This is the cylinder of an air-driven gripper, 1,500 a year, for 2 to 8 bar. Heights run from the wrist face. A 44.7 mm piston, 8.1 high, moves with its underside from 2.5 to 8.5; its ring seal lies 2.2 to 4.85 above that and runs on 45 mm. A sealed plug of 45.7 mm fills 17 to 21, where the gripper's head sits, held by six M3 x 20 screws from below (54 circle, 15° either side of 90, 210 and 330°) entering it 5 mm, and a 3 mm dowel standing 3 proud at 90°, radius 28. Wrist: M5 screws from above (56 circle; 30, 150, 270°) or below (54; 90, 210, 330°), 4 mm dowels (54; 0, 180°). Air: M5 fittings at 255 and 285°, or wrist feeds at 250 and 290° on 51, each sealed by a 6 x 1 mm O-ring let into the wrist face. Two 4 mm magnetic switches sense the piston.

A cup with a closed floor needs no bottom cap or seal. I turn it from 6061-T6 bar, hard anodise it and hone the bore. The 2.5 mm floor sees 0.75 × 0.8 × 22.5² / 2.5² = 49 MPa at 8 bar. The grooves round the wrist feeds reach 0.9 mm under its rim and leave 1.7 mm there; the same sum then gives 105 MPa, and 6061-T6 yields at 240.

The mouth is 45.8 mm wide and 6.6 deep, with a 25° ramp into the bore. The ramp starts at 13.5, just above the seal's highest point of 13.35. The upper air drilling, at 15.4, opens in this wider part, so the seal never crosses its edge. The lower one is at 3.7, just over the floor.

Each port meets an upright drilling from the wrist face, and a 1.8 mm cross drilling leads from there into the bore. Its outer end has a seat for a pressed 2 mm ball. The M3 threads in the base take plugs when hoses are used.

Two C-slots, 4.2 mm across, hold the switches 4.4 mm from the bore. Aluminium lets the magnet's field through.

The part in FreeCAD (millimetres):

```python
"""Barrel."""

import math
import FreeCAD as App
import Part
from FreeCAD import Vector

DRILL_POINT = 118
LEAD_IN = 0.3  # chamfer at the mouth of a seat
THREAD_LEAD = 0.15  # chamfer outside a thread's diameter
SEAL_LEAD, SEAL_LEAD_ANGLE = 0.8, 25  # of chamfers that an O-ring passes
TAP_LEAD, TAP_ROOM = 3, 1.5  # pitches from the full thread to the tap's tip, and from there to the floor


# Tapped holes are (d, pitch, depth, drilled), reamed holes (d, pilot, depth, drilled)
def blind(d, pitch, full, drilled=0):
    """A blind thread that is full to that depth."""
    depth = round(full + TAP_LEAD * pitch, 1)
    return d, pitch, depth, max(drilled, math.ceil(round(10 * (depth + TAP_ROOM * pitch), 3)) / 10)


ARMS = (90, 210, 330)
RECESSES = (30, 150, 270)
BARREL_D, BARREL_H, BARREL_EDGE = 63, 21, 0.5
BORE_D, FLOOR_T = 45, 2.5  # fine bored, and honed to Ra 0.2 after anodising
MOUTH_D, MOUTH_DEPTH = 45.8, 6.6  # takes the sealed plug, and lets the piston's seal pass the upper cross drilling untouched
MOUTH_RAMP = (MOUTH_D - BORE_D) / 2 / math.tan(math.radians(SEAL_LEAD_ANGLE))
MOUNT_PCD, MOUNT_D = 56, 5.2  # ISO 4762 M5 screws from above
WALL_PCD = 54  # circle of the holes in the base
BASE_THREAD = blind(5, 0.8, 8)  # M5 screws from below
BASE_DOWEL, BASE_DOWEL_ANGLES = (4, 3.8, 6, 7), (0, 180)  # 4 H7 for ISO 8734 dowels
PORT_ANGLES, PORT_Z = (255, 285), 9.5  # A opens, B closes
PORT, PORT_SEAT_D, PORT_SEAT_DEPTH = blind(5, 0.8, 4), 9, 0.5  # M5 air fitting with a stud of 4 and a gasket
FEED_ANGLES, FEED_ZS = (250, 290), (3.7, 15.4)  # cross drillings under and over the piston
BALL_SEAT = (1.97, 1.8, 2.5, 10)
RISER_PCD = 51
PLUG_L = 3  # flush with the base
RISERS = (blind(3, 0.5, PLUG_L, 11), blind(3, 0.5, PLUG_L, 16.5))  # M3 base feeds, drilled on past the ports
SENSOR_ANGLES, SENSOR_PCD = (13, 47), 58
SENSOR_D, SENSOR_MOUTH = 4.2, 3.2  # C-slots for 4 mm round magnetic switches
TIE_ANGLES = [arm + side for arm in ARMS for side in (-15, 15)]
TIE_CLEAR = 3.4
TIE_SEAT_D = 6
TIE_SEAT_DEPTH = 6
DOWEL_SLIP = (3.1, 2.9, 4, 5)
FEED_GROOVE = (7.8, 0.8)
FEED_BOSS_D = 5.2
Z = Vector(0, 0, 1)


def polar(radius, angle, z=0):
    """The point at that radius along a direction."""
    a = math.radians(angle)
    return Vector(radius * math.cos(a), radius * math.sin(a), z)


def facing(point, angle):
    """A place on an upright face that looks toward that angle."""
    return App.Placement(point, App.Rotation(Z, polar(1, angle)))


def underside(radius, angle):
    return App.Placement(polar(radius, angle), App.Rotation(Vector(1, 0, 0), 180))


def topside(radius, angle):
    return App.Placement(polar(radius, angle, BARREL_H), App.Rotation())


def point_length(d):
    return d / 2 / math.tan(math.radians(DRILL_POINT / 2))


def plain_hole(d, depth):
    return Part.makeCylinder(d / 2, depth, Vector(0, 0, -depth))


def drilled_hole(d, depth):
    tip = point_length(d)
    return plain_hole(d, depth).fuse(Part.makeCone(0, d / 2, tip, Vector(0, 0, -depth - tip)))


def seat(d, depth, lead=LEAD_IN, angle=45):
    """A flat-bottomed hole with a lead-in of that depth."""
    mouth_r = d / 2 + 2 * lead * math.tan(math.radians(angle))
    return plain_hole(d, depth).fuse(Part.makeCone(d / 2, mouth_r, 2 * lead, Vector(0, 0, -lead)))


def tapped_hole(d, pitch, depth, drilled):
    return seat(d, depth, THREAD_LEAD).fuse(drilled_hole(d - pitch, drilled))


def reamed_hole(d, pilot, depth, drilled):
    return seat(d, depth).fuse(drilled_hole(pilot, drilled))


def cut_at(body, tool, places):
    """The body with the tool cut from it at each place."""
    return body.cut([tool.transformed(place.toMatrix()) for place in places])


barrel = Part.makeCylinder(BARREL_D / 2, BARREL_H)
barrel.rotate(Vector(0, 0, 0), Z, SENSOR_ANGLES[0])  # the seam falls in a sensor slot
barrel = barrel.makeChamfer(BARREL_EDGE, [e for e in barrel.Edges if isinstance(e.Curve, Part.Circle)])
top = App.Placement(Vector(0, 0, BARREL_H), App.Rotation())
barrel = cut_at(barrel, seat(MOUTH_D, MOUTH_DEPTH, SEAL_LEAD, SEAL_LEAD_ANGLE), [top])
barrel = cut_at(barrel, plain_hole(BORE_D, BARREL_H - FLOOR_T), [top])
barrel = barrel.cut(
    Part.makeCone(BORE_D / 2, MOUTH_D / 2, MOUTH_RAMP, Vector(0, 0, BARREL_H - MOUTH_DEPTH - MOUTH_RAMP))
)

# Mounting holes
barrel = cut_at(barrel, seat(MOUNT_D, BARREL_H, THREAD_LEAD), [topside(MOUNT_PCD / 2, a) for a in RECESSES])
barrel = cut_at(barrel, tapped_hole(*BASE_THREAD), [underside(WALL_PCD / 2, a) for a in ARMS])
barrel = cut_at(barrel, reamed_hole(*BASE_DOWEL), [underside(WALL_PCD / 2, a) for a in BASE_DOWEL_ANGLES])

# Screws and dowel for the head
tie_hole = plain_hole(TIE_CLEAR, BARREL_H).fuse(plain_hole(TIE_SEAT_D, TIE_SEAT_DEPTH))
barrel = cut_at(barrel, tie_hole, [underside(WALL_PCD / 2, a) for a in TIE_ANGLES])
barrel = cut_at(barrel, reamed_hole(*DOWEL_SLIP), [topside(MOUNT_PCD / 2, ARMS[0])])

# Air ways: port, riser from the base, cross drilling into the bore
port_d, port_pitch, port_depth, port_drilled = PORT
ball_d, ball_pilot, ball_depth, ball_drilled = BALL_SEAT
port_seat = Part.makeCylinder(PORT_SEAT_D / 2, 2 * PORT_SEAT_DEPTH)
port_hole = seat(port_d, port_depth).fuse(plain_hole(port_d - port_pitch, port_drilled))
groove = plain_hole(*FEED_GROOVE).cut(plain_hole(FEED_BOSS_D, FEED_GROOVE[1]))
feed_hole = seat(ball_d, ball_depth, THREAD_LEAD).fuse(plain_hole(ball_pilot, ball_drilled))
for port, feed, z, riser in zip(PORT_ANGLES, FEED_ANGLES, FEED_ZS, RISERS):
    place = facing(polar(BARREL_D / 2 - PORT_SEAT_DEPTH, port, PORT_Z), port)
    barrel = cut_at(barrel, port_seat, [place])
    barrel = cut_at(barrel, port_hole, [place])
    place = underside(RISER_PCD / 2, feed)
    barrel = cut_at(barrel, groove, [place])
    barrel = cut_at(barrel, tapped_hole(*riser), [place])
    barrel = cut_at(barrel, feed_hole, [facing(polar(BARREL_D / 2, feed, z), feed)])

# Sensor slots
slot = Part.makeCylinder(SENSOR_D / 2, BARREL_H).fuse(
    Part.makeBox(SENSOR_D, SENSOR_MOUTH, BARREL_H, Vector(0, -SENSOR_MOUTH / 2, 0))
)
barrel = cut_at(barrel, slot, [App.Placement(polar(SENSOR_PCD / 2, a), App.Rotation(Z, a)) for a in SENSOR_ANGLES])

result = barrel.removeSplitter()
Part.show(result)
```
